Four vacuum channels end side by side at a screwed cover and must stay tight to the outside and to each other at up to 95% vacuum. The cover has a pocket 74.2×11.6 mm, 2 mm deep, with 3.7 mm corner radii; through it stand four spigots of 14.1×6.6 mm with 1.2 mm radii, centred on its long axis at ±10.35 and ±27.55 mm from the middle. They reach 2 mm past the cover's face into the channels, 0.3 mm clear all round. The cover closes metal to metal round the pocket. With one seal at each end of the product, 600 are used a year.

One flat seal does all four channels. It is closed-cell EPDM, 3 mm thick, and the 2 mm pocket squeezes it by a third whatever the screw torque, because the cover stops on metal.

The outline is 74.0 × 11.4 mm, 0.1 mm clear of the pocket all round, so it drops in without wrinkling. The four openings match the spigots exactly. The spigots place the seal and stop the vacuum from sucking its edges into the channels.

That leaves a rim of 2.4 mm and webs of 3.1 mm between the spigots of each pair. These are too narrow for a steel-rule die, so the seal is contour-cut from sheet. An adhesive back keeps it in the cover during assembly. It is symmetrical, so one shape serves both ends.

The model, in FreeCAD:

```python
"""Cover seal. Self-adhesive, laid over a cover's spigots into its pocket. One seal for both ends.

X = 0 is the middle of its length; its long axis lies at Y = 9.4, not at the origin.
"""

import FreeCAD as App
import Part
from FreeCAD import Vector

THICK = 16
WALL = 1.8
PANEL_T = 2
CHAMBER_H = 2
CHAMBER_Z = PANEL_T + CHAMBER_H
SPINE_W = 6  # the wall between the two middle channels
BACK_WALL, WEB = 3, 2.5  # walls whose ends the seal presses on: along one long side of the channels, and between the two of each pair
CHANNEL_Z0, CHANNEL_Z1, CHANNEL_R = CHAMBER_Z + WALL, THICK - BACK_WALL, 1.5
CHANNEL_W, CHANNEL_H, CHANNEL_Z = 14.7, CHANNEL_Z1 - CHANNEL_Z0, (CHANNEL_Z0 + CHANNEL_Z1) / 2
WEB_Y = SPINE_W / 2 + CHANNEL_W + WEB / 2
CHANNEL_YS = [s * WEB_Y + side * (WEB + CHANNEL_W) / 2 for s in (-1, 1) for side in (-1, 1)]
CHANNELS = [Vector(y, CHANNEL_Z, 0) for y in CHANNEL_YS]
SPIGOT_PLAY = 0.3
SPIGOT_L, SPIGOT_W, SPIGOT_R = CHANNEL_W - 2 * SPIGOT_PLAY, CHANNEL_H - 2 * SPIGOT_PLAY, CHANNEL_R - SPIGOT_PLAY
POCKET_MARGIN = 2.5
SEAL_T, SEAL_PLAY = 3, 0.1


def rounded_rectangle(length, width, radius):
    """A face in XY, centred on the origin."""
    x, y = length / 2 - radius, width / 2 - radius
    up = Vector(0, 0, 1)
    return Part.Face(Part.Wire([
        Part.makeCircle(radius, Vector(x, y, 0), up, 0, 90),
        Part.makeLine(Vector(x, y + radius, 0), Vector(-x, y + radius, 0)),
        Part.makeCircle(radius, Vector(-x, y, 0), up, 90, 180),
        Part.makeLine(Vector(-x - radius, y, 0), Vector(-x - radius, -y, 0)),
        Part.makeCircle(radius, Vector(-x, -y, 0), up, 180, 270),
        Part.makeLine(Vector(-x, -y - radius, 0), Vector(x, -y - radius, 0)),
        Part.makeCircle(radius, Vector(x, -y, 0), up, 270, 360),
        Part.makeLine(Vector(x + radius, -y, 0), Vector(x + radius, y, 0)),
    ]))


def spigot_outline():
    return rounded_rectangle(SPIGOT_L, SPIGOT_W, SPIGOT_R)


def round_the_spigots(margin):
    """The outline of the seal, or of its pocket."""
    outline = rounded_rectangle(2 * (CHANNEL_YS[-1] + margin) + SPIGOT_L, SPIGOT_W + 2 * margin, SPIGOT_R + margin)
    return outline.translated(Vector(0, CHANNEL_Z, 0))


seal = round_the_spigots(POCKET_MARGIN - SEAL_PLAY).extrude(Vector(0, 0, SEAL_T))
spigot = spigot_outline().extrude(Vector(0, 0, SEAL_T))
seal = seal.cut([spigot.translated(channel) for channel in CHANNELS])

result = seal
Part.show(result)
```
